This is the top of a classroom robot car, on which pupils mount projects of up to 3 kg; 2,000 are needed a year. It lies on the top edges of two walls, 2 mm thick with inner faces 102 mm apart, that run back to 293 mm from its front edge. On each wall two M2.5 threaded posts point outward, 8 and 285 mm from the front edge and 7 mm below the deck's underside, with their ends 54 mm from the centreline. The wheels begin 66 mm from the centreline, and the front motors 9.5 mm behind the front edge. It must accept a standard servo (20 x 40 mm body, screws on 48 x 10 mm), a micro servo (12 x 22.5 mm, screws 28 mm apart), M3 and M4 screws for other fittings, and two forward-facing 17 mm lamps or sensors, 35 mm apart. It has to lift off for repairs.

A load of 30 N in the middle spans 102 mm. Taken by two 40 mm strips of 1.5 mm sheet beside the servo opening, it gives 26 MPa, so 1.5 mm aluminium 5052 is enough. It is laser-cut, folded and anodised black.

Four tabs, 16 mm wide, fold down outside the walls. Their inner faces stand 54.3 mm from the centreline, 0.3 mm clear of each post, so the deck drops on and the tabs spring in as the screws tighten. The holes are countersunk to keep the screw heads flush on the side toward the wheels.

The front folds down 33 mm as a 99 mm wide flange, which passes between the walls and holds the two 17.5 mm openings. Slits at both ends of its bend keep the corners from tearing. Both servo openings lie on the centreline with their screw holes or notches. Slots 3.4 mm wide let M3 fittings shift sideways, and two 4.3 mm holes take M4.

The model, in CadQuery:

```python
"""Deck. Its underside lies on z = 0."""

import math

import cadquery as cq

BODY_W = 106
SHEET, BEND_R = 1.5, 1.5  # thickness and inner bend radius
BEND_OUT = SHEET + BEND_R
M3_CLEAR = 3.4
M4_CLEAR = 4.3
DECK_L = 298
DECK_CLIP = (4, 5)  # rear corners, across and along
DECK_SLOT_W, NOTCH_W = M3_CLEAR, 3
DECK_SLOTS = [(29.5, 42.5, 30), (29, 137, 11), (16.5, 224.5, 12), (29.5, 261, 30)]
DECK_HOLES = [(5, 45, M3_CLEAR), (12, 164.5, M4_CLEAR), (6.5, 235, M3_CLEAR)]
SERVO_Y, SERVO_CUT, SERVO_HOLES, SERVO_NOTCHES = 113.5, (20.5, 40.5), (10, 48), 49.5  # standard hobby servo, screws on 48 x 10
MICRO_Y, MICRO_CUT, MICRO_NOTCHES = 207, (13.5, 23), 31.5  # micro servo, screws 28 apart
WINDOW_AT, WINDOW = (22.5, 209.5), (13, 8)
CUT_R = 0.5  # corners of the openings
FLANGE_W, FLANGE_DEPTH = 99, 33
RELIEF_W, RELIEF_L = 1.5, 4.5  # slits beside the flange's bend
EYE_X, EYE_DOWN, EYE_D = 17.5, 15.5, 17.5  # the two holes in the front flange
TAB_W, TAB_DEPTH, TAB_CORNER = 16, 14, 3
TAB_YS = (TAB_W / 2, DECK_L - DECK_CLIP[1] - TAB_W / 2)
TAB_SCREW_DOWN, TAB_HOLE, TAB_SINK = 8.5, 3.5, 5.6  # flush M2.5 screws
WALL_T = 2
WALL_IN = BODY_W / 2 - WALL_T
WALL_END = DECK_L - DECK_CLIP[1]
DECK_NUT_L = 3
TAB_PLAY = 0.3  # a side, so that the deck drops on; the tabs spring in by this as their screws are tightened
DECK_W = 2 * (WALL_IN + DECK_NUT_L + TAB_PLAY - BEND_R)
SIDES = (-1, 1)


def bend(width, depth):
    """A sheet that leaves the deck at x = 0 along +x, turns down and ends at depth below the deck's top."""
    s = math.sqrt(0.5)
    return (
        cq.Workplane("XZ")
        .moveTo(0, SHEET)
        .threePointArc((BEND_OUT * s, BEND_OUT * s - BEND_R), (BEND_OUT, -BEND_R))
        .lineTo(BEND_OUT, SHEET - depth)
        .lineTo(BEND_R, SHEET - depth)
        .lineTo(BEND_R, -BEND_R)
        .threePointArc((BEND_R * s, BEND_R * s - BEND_R), (0, 0))
        .close()
        .extrude(width / 2, both=True)
    )


def both_sides(x, y):
    return [(side * x, y) for side in SIDES]


def rounded_opening(points, size):
    return cq.Workplane("XY").pushPoints(points).rect(*size).extrude(SHEET).edges("|Z").fillet(CUT_R)


# The flat top, up to where its five bends begin
half = [
    (FLANGE_W / 2 + RELIEF_W, BEND_OUT),
    (FLANGE_W / 2 + RELIEF_W, 0),
    (DECK_W / 2, 0),
    (DECK_W / 2, WALL_END),
    (DECK_W / 2 - DECK_CLIP[0], DECK_L),
]
deck = (
    cq.Workplane("XY")
    .polyline(half + [(-x, y) for x, y in reversed(half)])
    .close()
    .extrude(SHEET)
    .pushPoints(both_sides((FLANGE_W + RELIEF_W) / 2, 0))
    .slot2D(2 * RELIEF_L, RELIEF_W, 90)
    .cutThruAll()
)

# Openings
for x, y, length in DECK_SLOTS:
    deck = deck.pushPoints(both_sides(x, y)).slot2D(length, DECK_SLOT_W).cutThruAll()
for x, y, d in DECK_HOLES:
    deck = deck.pushPoints(both_sides(x, y)).circle(d / 2).cutThruAll()
servo_screws = [p for side in SIDES for p in both_sides(SERVO_HOLES[0] / 2, SERVO_Y + side * SERVO_HOLES[1] / 2)]
deck = (
    deck.cut(rounded_opening([(0, SERVO_Y)], SERVO_CUT))
    .pushPoints([(0, SERVO_Y)])
    .slot2D(SERVO_NOTCHES, NOTCH_W, 90)
    .cutThruAll()
    .pushPoints(servo_screws)
    .circle(M3_CLEAR / 2)
    .cutThruAll()
    .cut(rounded_opening([(0, MICRO_Y)], MICRO_CUT))
    .pushPoints([(0, MICRO_Y)])
    .slot2D(MICRO_NOTCHES, NOTCH_W, 90)
    .cutThruAll()
    .cut(rounded_opening(both_sides(*WINDOW_AT), WINDOW))
)

# Front flange
flange = (
    bend(FLANGE_W, FLANGE_DEPTH)
    .faces(">X")
    .workplane(origin=(BEND_OUT, 0, SHEET - EYE_DOWN))
    .pushPoints(both_sides(EYE_X, 0))
    .hole(EYE_D)
)
deck = deck.union(flange.rotate((0, 0, 0), (0, 0, 1), -90).translate((0, BEND_OUT, 0)))

# Side tabs
tab = (
    bend(TAB_W, TAB_DEPTH)
    .faces("<Z")
    .edges("|X")
    .fillet(TAB_CORNER)
    .faces(">X")
    .workplane(origin=(BEND_OUT, 0, SHEET - TAB_SCREW_DOWN))
    .cskHole(TAB_HOLE, TAB_SINK, 90)
)
for y in TAB_YS:
    deck = deck.union(tab.translate((DECK_W / 2, y, 0)))
    deck = deck.union(tab.rotate((0, 0, 0), (0, 0, 1), 180).translate((-DECK_W / 2, y, 0)))

result = deck
```
